Two of these arms carry each unloading fork in and out by 820 mm. A size 25 profile rail on top, 23 mm wide, runs in two fixed guide blocks overhead, 318 mm apart and each 84 mm long. The rail has M6 screws at 60 mm pitch, the first 25 mm from its end.

The fork's beam hangs on the outer end and brings 1.7 kN down and a moment of 0.85 kN m. At the inner end, allow 120 mm ahead of the rail for an end stop, held by two M6 screws 16 mm apart, and for the chain's driver. Hose clips pass 92 mm below the rail's seat. The other fork's arm runs parallel, 110 mm away centre to centre. The rail needs a flat seat. Four per machine, 240 a year.

Rail length comes first: 318 + 84 + 820 = 1222 mm, so 1250. With 120 mm for the stop and 20 mm at the outer end, the arm is 1390 mm long.

I take 50 x 80 x 6 tube in S235, sawn. With the fork out, the arm's end stands 910 mm beyond the middle of the outer block, so the 1.7 kN counts as well. Taken as adding to the moment, which is the safe side, 1.7 x 0.91 + 0.85 = 2.4 kN m on about 24 500 mm³ gives some 98 MPa, against 235 MPa at yield, so strength is ample. The 6 mm wall is there for threads: the rail's screws go straight into it, with no strip welded inside.

Cold-formed tube is not flat enough for a rail: it may bow by 0.15%, or 2 mm on this length. So each arm is straightened to within 0.3 mm, and then 0.5 mm is ground off the top, which leaves 5.5 mm of thread for each M6. There are 21 for the rail and two for the stop, 100 mm from the inner end. At 79.5 mm high the arm clears the hose clips by 12 mm, and 60 mm stays free to the other fork's arm.

The model, in OpenSCAD:

```openscad
// Carrier.
// Its top is ground flat for the rail. Drawn standing on its inner end, with its top toward +y

$fn = 96;
eps = 0.01;

function row(first, pitch, count) = [for (k = [0 : count - 1]) first + pitch * k];

FRAME_W = 60;
BEAM_OUT = 1875;
BEAM_IN = BEAM_OUT - FRAME_W;
CARRIER_W = 50;
CARRIER_H = 80;
CARRIER_WALL = 6;
CARRIER_START = 400;
END_PLATE_T = 10;
CARRIER_FLANGE_T = 15;
CARRIER_END = BEAM_IN - END_PLATE_T - CARRIER_FLANGE_T;
GRINDING_STOCK = 0.5;
FORK_RAIL_START = 520;
FORK_RAIL_SCREWS = row(25, 60, 21);
FORK_STOP_Y = 500;
FORK_STOP_HOLES = [-8, 8];

module rounded_rectangle(w, h, r) {
    offset(r = r)
        square([w - 2 * r, h - 2 * r], center = true);
}

// EN 10219 hollow section, outside corners twice the wall.
module tube_section(w, h, wall) {
    difference() {
        rounded_rectangle(w, h, 2 * wall);
        rounded_rectangle(w - 2 * wall, h - 2 * wall, wall);
    }
}

// A hole through the top wall.
module top_bore(d, x, z) {
    translate([x, CARRIER_H / 2 + eps, z])
        rotate([90, 0, 0])
            cylinder(d = d, h = CARRIER_WALL + 2 * eps);
}

module carrier() {
    length = CARRIER_END - CARRIER_START;

    difference() {
        linear_extrude(length)
            tube_section(CARRIER_W, CARRIER_H, CARRIER_WALL);

        translate([-CARRIER_W / 2 - eps, CARRIER_H / 2 - GRINDING_STOCK, -eps])
            cube([CARRIER_W + 2 * eps, GRINDING_STOCK + eps, length + 2 * eps]);

        for (y = FORK_RAIL_SCREWS)
            top_bore(6, 0, FORK_RAIL_START - CARRIER_START + y);

        for (x = FORK_STOP_HOLES)
            top_bore(6, x, FORK_STOP_Y - CARRIER_START);
    }
}

carrier();
```
